This is the front floor of a delivery robot's frame; 500 are needed a year. It carries two casters below and the electronics above. Positions (x, y) are from the drive axle's middle, forward negative.

- Casters: swivels at (−277, ±150), top plates 100 × 85 mm, four M8 on 80 × 60 from below. Each bears 1,300 N, up to 25 mm off its swivel axis.
- Side walls, 4 mm thick, stand on it at y ±104 to ±108, from x −150 to −280. A battery tray meets it at x = −150. Wheel guards stand on it at x −154 to −158, y ±108 to ±215.
- Deck posts: 13.5 mm spigots at (−200, ±150), bolted from below.
- A scanner 64 mm across hangs through at (−316, 0) and looks forward.
- Threads from above: M6 at (−223, ±183), (−295, ±95), (−168, ±14); M5 at (−303, ±46); M4 at (−270, ±82), (−200, ±82), (−322, −150), (−232, −150).
- Outer skin: 711 × 463 mm inside, corners about R63.

Caster load decides the thickness. With the wheel swung outward, 1,300 N acts 67 mm outside the wall, a moment of 87 N m. Only 53 mm of wall stands over the caster's top plate. If that length alone holds the moment, 8 mm plate has a modulus of 565 mm³ and sees 154 MPa, which S235 bears. The same 8 mm gives the M8 caster bolts a full diameter of thread, so no nuts are needed among the electronics.

The plate is laser cut, since outline and holes are all flat work. Only the 3.3 mm core holes of the six M4 threads are drilled: they are under half the plate's thickness, too narrow for the laser to cut cleanly. The 22 threads are tapped in jigs.

Its outline follows the skin with about 3.4 mm to spare, so it backs the skin when something hits it. The scanner sits in a 66 mm wide bay with a round end, open to the front. The posts' spigots have 14 mm holes.

The model, in build123d:

```python
"""Front plate."""

import math
from build123d import *

SIDES = (-1, 1)  # left, right; or front, rear
SHELL_PLAN = (720, 472, 68, 16, 12, 48)  # length, width, corner radius, bow of the sides, bow of the ends, half the flat in each end
PILLARS = [(i * x, j * y) for i in SIDES for j in SIDES for x, y in ((223, 183), (295, 95))]
LOW_SCANNER_X, LOW_SCANNER_BAY = -316, 66  # the scanner hangs through this plate and looks ahead under the outer skin, 70 above the floor
PLATE_T = 8
PLATE_IN = 150
PLATE_INSET = 8
WING_X = 95
WING_GAP = 0.3
DOCK_BAY, DOCK_STEP = (310, 76), (347.3, 100)  # cut-outs in the rear plate only: where they start, width
WALL_IN = 104
WALL_T = 4
WALL_OUT = WALL_IN + WALL_T
CASTER_X = 277
CASTER_Y = 150
CASTER_HOLES = (80, 60)
CASTERS = [(i * CASTER_X, j * CASTER_Y) for i in SIDES for j in SIDES]
POST_X = 200
POST_Y = 150
POSTS = [(i * POST_X, j * POST_Y) for i in SIDES for j in SIDES]
SPIGOT_HOLE = 14
STRAP_SCREW = (168, 14)
STRAP_SCREWS = [(i * STRAP_SCREW[0], j * STRAP_SCREW[1]) for i in SIDES for j in SIDES]
DRIVER_X = 253
DRIVER_FEET = (56, 152)
COMPUTER_X = -235
COMPUTER_FEET = (70, 164)
BAY_X, BAY_FEET, LONG_FEET = (250, 302), 40, 90  # places of units on the rear plate; screw pitch of short and of long units
SAFETY_AT, ROUTER_AT, PRECHARGE_AT = (146, -162), (-CASTER_X, -CASTER_Y), (262, -200)
DUMP_FEET = 152
SHELF_X = 240
SHELF_LEGS = (76, 182)
SENSOR_SCREW = (-303, 46)


def grid(x, y, dx, dy):
    """The four corners of a dx by dy pattern about x, y."""
    return [(x + i * dx / 2, y + j * dy / 2) for i in SIDES for j in SIDES]


CASTER_SCREWS = [p for x, y in CASTERS for p in grid(x, y, *CASTER_HOLES)]
SHELF_POSTS = grid(SHELF_X, 0, *SHELF_LEGS)
BAYS = [(x, j * CASTER_Y) for j in SIDES for x in BAY_X]
REAR_FEET = grid(DRIVER_X, 0, *DRIVER_FEET) + [(x + i * BAY_FEET / 2, y) for x, y in BAYS + [PRECHARGE_AT] for i in SIDES] + [(SAFETY_AT[0], SAFETY_AT[1] + j * LONG_FEET / 2) for j in SIDES]
DUMP_SCREWS = [(DRIVER_X, j * DUMP_FEET / 2) for j in SIDES]
FRONT_FEET = grid(COMPUTER_X, 0, *COMPUTER_FEET) + [(ROUTER_AT[0] + i * LONG_FEET / 2, ROUTER_AT[1]) for i in SIDES]
SENSOR_FEET = [(SENSOR_SCREW[0], j * SENSOR_SCREW[1]) for j in SIDES]


def plan_arcs(length, width, corner, side_bow, end_bow, flat):
    """Centres and radii of a bowed plan's quarter: end, corner and side, each tangent to the next."""
    side_r, end_r = (length / 2 - end_bow) ** 2 / (2 * side_bow), (width / 2 - side_bow - flat) ** 2 / (2 * end_bow)
    side, end = Vector(0, width / 2 - side_r), Vector(length / 2 - end_r, flat)
    apart, way = (end - side).length, (end - side).normalized()
    along = ((side_r - corner) ** 2 - (end_r - corner) ** 2 + apart**2) / (2 * apart)
    across = math.sqrt((side_r - corner) ** 2 - along**2)
    return (end, end_r), (side + way * along - Vector(-way.Y, way.X) * across, corner), (side, side_r)


def plan(sizes, inset=0):
    """The outline of shell or deck seen from above, drawn in by inset."""
    (end, end_r), (middle, corner), (side, side_r) = plan_arcs(*sizes)
    a = end + Vector(end_r - inset, 0)
    b = end + (middle - end).normalized() * (end_r - inset)
    c = side + (middle - side).normalized() * (side_r - inset)
    with BuildSketch(mode=Mode.PRIVATE) as outline:
        with BuildLine():
            for i in SIDES:
                if a.Y:
                    RadiusArc((i * b.X, -i * b.Y), (i * a.X, -i * a.Y), inset - end_r)
                    Line((i * a.X, -i * a.Y), i * a)
                    RadiusArc(i * a, i * b, inset - end_r)
                else:
                    RadiusArc((i * b.X, -i * b.Y), i * b, inset - end_r)
                RadiusArc(i * b, i * c, inset - corner)
                RadiusArc(i * c, (-i * c.X, i * c.Y), inset - side_r)
                RadiusArc((-i * c.X, i * c.Y), (-i * b.X, i * b.Y), inset - corner)
        make_face()
    return outline.sketch.face()


def plate_taps(end):
    """Tapped holes of the front (-1) or rear (1) plate: x, y, thread."""
    rear = (SHELF_POSTS, 5), (REAR_FEET + DUMP_SCREWS, 4)
    front = (SENSOR_FEET, 5), (FRONT_FEET, 4), (CASTER_SCREWS, 8)
    return [(x, y, d) for places, d in (*(rear if end > 0 else front), (PILLARS, 6), (STRAP_SCREWS, 6)) for x, y in places if x * end > 0]


end = -1

with BuildPart() as plate:
    with BuildSketch() as outline:
        add(plan(SHELL_PLAN, PLATE_INSET))
        with Locations((SHELL_PLAN[0] / 2 + WING_X if end > 0 else -SHELL_PLAN[0] / 2 - PLATE_IN, 0)):
            Rectangle(*SHELL_PLAN[:2], mode=Mode.INTERSECT)
        fillet(outline.vertices().group_by(Axis.X)[-(end < 0)], 5)
        if end > 0:
            Rectangle(2 * PLATE_IN, 2 * (WALL_OUT + WING_GAP), mode=Mode.SUBTRACT)
            for x, width in (DOCK_BAY, DOCK_STEP):
                with Locations((x, 0)):
                    Rectangle(SHELL_PLAN[0], width, align=(Align.MIN, Align.CENTER), mode=Mode.SUBTRACT)
            fillet(outline.vertices().filter_by(lambda v: abs(abs(v.Y) - DOCK_BAY[1] / 2) < 0.01), 3)
        else:
            with Locations((LOW_SCANNER_X - LOW_SCANNER_BAY / 2, 0)):
                SlotCenterToCenter(LOW_SCANNER_BAY, LOW_SCANNER_BAY, mode=Mode.SUBTRACT)
            fillet(outline.vertices().group_by(Axis.X)[0].filter_by(lambda v: abs(v.Y) < LOW_SCANNER_BAY / 2 + 1), 3)
        with Locations(*[p for p in POSTS if p[0] * end > 0]):
            Circle(SPIGOT_HOLE / 2, mode=Mode.SUBTRACT)
        for x, y, d in plate_taps(end):
            with Locations((x, y)):
                Circle(d / 2, mode=Mode.SUBTRACT)
    extrude(amount=PLATE_T)

result = plate.part
```
